At each end of a toy robot's output shaft, something must carry the shaft in the shell and let a child click a wheel on and off. One design serves both sides: 100,000 a year.

Distances are along the shaft from the robot's middle plane. The shaft is flat steel bar, 3.0 × 2.5 with 0.5 corners, and ends at 17.0. A clutch ring ends at 7.5. The ABS shell has a 6.65 bore from 8.85 to 11.5, whose inner face must also take the end thrust. The wheel's ABS hub, 9.7 across, begins at 11.9 and its socket will follow your shape. In one side of the hub is a catch window from 24.7 to 27.2, 2.8 wide, behind a ledge 1.95 from the axis.

The wheel may go on in two positions only, half a turn apart. It should pull off at 4 to 20 N. The torque reaches 120 mN m.

Bearing, drive and catch follow one another along the axis, so a single acetal moulding does all three. Acetal runs dry or greased in ABS and bears repeated bending.

A collar, 8.4 across from 7.6 to 8.7, takes the thrust with 0.15 of float. The 6.5 journal has 0.15 of play in the shell. Outside it comes an 8 mm plug, 6.4 round with two flats 4.9 apart, which allows exactly two positions. At 120 mN m the flats see about 5 MPa at their edges.

Two prongs follow, so that one meets the window either way round. Each is 1.15 thick with a 0.5 hook. Passing the ledge bends it 0.4 at 5.2 from its root: 1.5 × 1.15 × 0.4/5.2² = 2.6% strain, fine for acetal. The hook's holding flank leans 50 degrees to the axis, so a pull releases it.

The blind bore grips the bar by 0.08 over the last 2.9 mm and is drafted toward its mouth.

CAD program (build123d, mm):

```python
"""Coupler. z is the distance from the robot's middle plane."""

import math
from build123d import *

DRAFT = 0.6
BAR_W = 3.0
BAR_T = 2.5
BAR_R = 0.5
BAR_L = 34.0
BAR_PRESS = 0.08
MOUTH_L = 0.7
COLLAR_X = 7.6
COLLAR_D = 8.4
COLLAR_T = 1.1
JOURNAL_D = 6.5
HUB_X = 11.9
DRIVE_D = 6.4
DRIVE_FLATS = 4.9
DRIVE_L = 8.0
LAND = 2.9
PRONG_W, PRONG_T, PRONG_L, PRONG_OUT = 2.2, 1.15, 7.0, 1.85
HOOK_H, HOOK_AT, HOOK_BACK = 0.5, 4.8, 50


def outline(corners):
    """A closed outline through corners (u, v, radius)."""
    with BuildSketch() as sketch:
        with BuildLine():
            Polyline([c[:2] for c in corners], close=True)
        make_face()
        for u, v, *radius in corners:
            if radius and radius[0]:
                fillet(sketch.vertices().sort_by_distance((u, v, 0))[0], radius[0])
    return sketch.sketch


def bar_section(play=0.0):
    with BuildSketch() as section:
        RectangleRounded(BAR_W + play, BAR_T + play, BAR_R + play / 2)
    return section.sketch


def bar_mouth(z):
    """The lead-in of a bore for the shaft, which opens at z."""
    with BuildPart() as mouth:
        for level, play in ((z, MOUTH_L), (z + MOUTH_L, 0)):
            with BuildSketch(Plane.XY.offset(level)):
                add(bar_section(play))
        loft()
    return mouth.part


def drive_section(play=0.0):
    """The wheel's plug: round, with two flats."""
    with BuildSketch() as section:
        Circle((DRIVE_D + play) / 2)
        Rectangle(2 * DRIVE_D, DRIVE_FLATS + play, mode=Mode.INTERSECT)
    return section.sketch


with BuildPart() as coupler:
    with BuildSketch(Plane.XZ):
        top = COLLAR_X + COLLAR_T
        add(outline([(0, COLLAR_X), (COLLAR_D / 2, COLLAR_X), (COLLAR_D / 2, top), (JOURNAL_D / 2, top), (JOURNAL_D / 2, HUB_X), (0, HUB_X)]))
    revolve(axis=Axis.Z)
    with BuildSketch(Plane.XY.offset(HUB_X)):
        add(drive_section())
    extrude(amount=DRIVE_L, taper=DRAFT)
    chamfer(coupler.faces().sort_by(Axis.Z)[-1].edges(), 0.4)
    # Two prongs; either one clicks into the window under the hub, so the wheel goes on at 0 or 180 degrees
    with BuildSketch(Plane.YZ):
        root = HUB_X + DRIVE_L
        foot, tip = root + HOOK_AT, root + PRONG_L
        crest = foot + HOOK_H / math.tan(math.radians(HOOK_BACK))
        add(outline([(PRONG_OUT - PRONG_T, root), (PRONG_OUT, root), (PRONG_OUT, foot), (PRONG_OUT + HOOK_H, crest), (PRONG_OUT + HOOK_H, crest + 0.3), (PRONG_OUT - 0.3, tip), (PRONG_OUT - PRONG_T, tip)]))
        mirror(about=Plane.YZ)
    extrude(amount=PRONG_W / 2, both=True)
    with BuildSketch(Plane.XY.offset(BAR_L / 2 - LAND)) as bore:
        add(bar_section(-BAR_PRESS))
    extrude(amount=LAND, mode=Mode.SUBTRACT)
    extrude(bore.sketch, amount=COLLAR_X + LAND - BAR_L / 2, taper=-DRAFT, mode=Mode.SUBTRACT)
    add(bar_mouth(COLLAR_X), mode=Mode.SUBTRACT)

result = coupler.part
```
